- Side member of a cargo drone's welded aluminium frame, at one corner of the near side. The same part, turned end over end, serves the other corner.
- Datum: the point where its axis meets the joint with the sloping member. That member is a box 34.9 wide, 57.2 high, and leaves downward at 25.2°.
- An end member of the same section crosses at a right angle; the frame's outer corner is 214 mm from the datum.
- An arm stub, 50.8 mm in diameter, passes through that corner at axis height, 47.5° from the rail, and runs on inward.
- A crossbar meets the inner face at 102 mm, and a 28.6 mm leg the underside at 154 mm.
- The stub brings up to 442 N m from the rotor.
- 200 a year, outdoors.

The neighbours set a section of 34.9 x 57.2 mm, so I use the same 6061 box tube with a 2.5 mm wall. It welds well and needs only saw cuts and notches.

The end toward the end member is mitred at 45°. The other is bevelled at 12.6°, half the bend, so both tubes show the same cut face and their walls meet all round.

The stub must be welded to both side walls, not just butted against one, because it brings 442 N m. Each wall therefore gets a notch 51 mm high, which leaves 0.1 mm above and below the stub. Because the stub crosses at 47.5°, the notches are elliptical and the inner one lies about 30 mm further along. They are cut square through the wall, so at a notch's closed end the gap along the rail grows from 0.1 mm at the wall's face toward the frame's inside to 2.4 mm at its other face; on the outer wall that wide side faces out, and the weld must fill it. Both run out through the mitred end. In a 57.2 mm tube they stop 0.6 mm short of the top and bottom walls, which stay whole past the stub.

The model, in CadQuery:

```python
"""Near rail."""

import math
import cadquery as cq

INCH = 25.4
FRAME_X = 400
STEP = 175
KINK_X = 186
RAIL_W, RAIL_H, RAIL_WALL = 1.375 * INCH, 2.25 * INCH, 2.5
SLOPE = math.degrees(math.atan2(STEP, 2 * KINK_X))
ARM_ANGLE = 47.5  # from the long axis
NOTCH_D = 51


def box_tube(start, end, w, h, wall):
    """Box section along X."""
    return (
        cq.Workplane("YZ", origin=(start, 0, 0))
        .rect(w, h)
        .rect(w - 2 * wall, h - 2 * wall)
        .extrude(end - start)
    )


def stub_notches(corner, angle):
    """Notches in both side walls of a frame tube, for the stub that crosses its end at that angle."""
    half = NOTCH_D / 2 / math.sin(math.radians(angle))
    notches = cq.Workplane("XZ")
    for depth, y in ((RAIL_WALL, -RAIL_W / 2 + RAIL_WALL), (RAIL_W, RAIL_W / 2)):
        centre = corner + depth / math.tan(math.radians(angle))
        notch = (
            cq.Workplane("XZ", origin=(centre, y, 0))
            .ellipse(half, NOTCH_D / 2)
            .extrude(RAIL_WALL)
            .moveTo(-half, 0)
            .rect(2 * half, NOTCH_D)
            .extrude(RAIL_WALL)
        )
        notches = notches.add(notch)
    return notches.combine()


start, end = KINK_X - FRAME_X, 20
lean = RAIL_H / 2 * math.tan(math.radians(SLOPE / 2))

# 45 degree mitre at the frame end
mitre = (
    cq.Workplane("XY")
    .polyline([(start, -RAIL_W / 2), (start + RAIL_W, RAIL_W / 2), (start, RAIL_W / 2)])
    .close()
    .extrude(RAIL_H, both=True)
)

# Bevel at the kink, half the slope
bevel = (
    cq.Workplane("XZ")
    .polyline([(-lean, -RAIL_H / 2), (end, -RAIL_H / 2), (end, RAIL_H / 2), (lean, RAIL_H / 2)])
    .close()
    .extrude(RAIL_W, both=True)
)

result = (
    box_tube(start, end, RAIL_W, RAIL_H, RAIL_WALL)
    .cut(mitre)
    .cut(bevel)
    .cut(stub_notches(start, ARM_ANGLE))
)
```
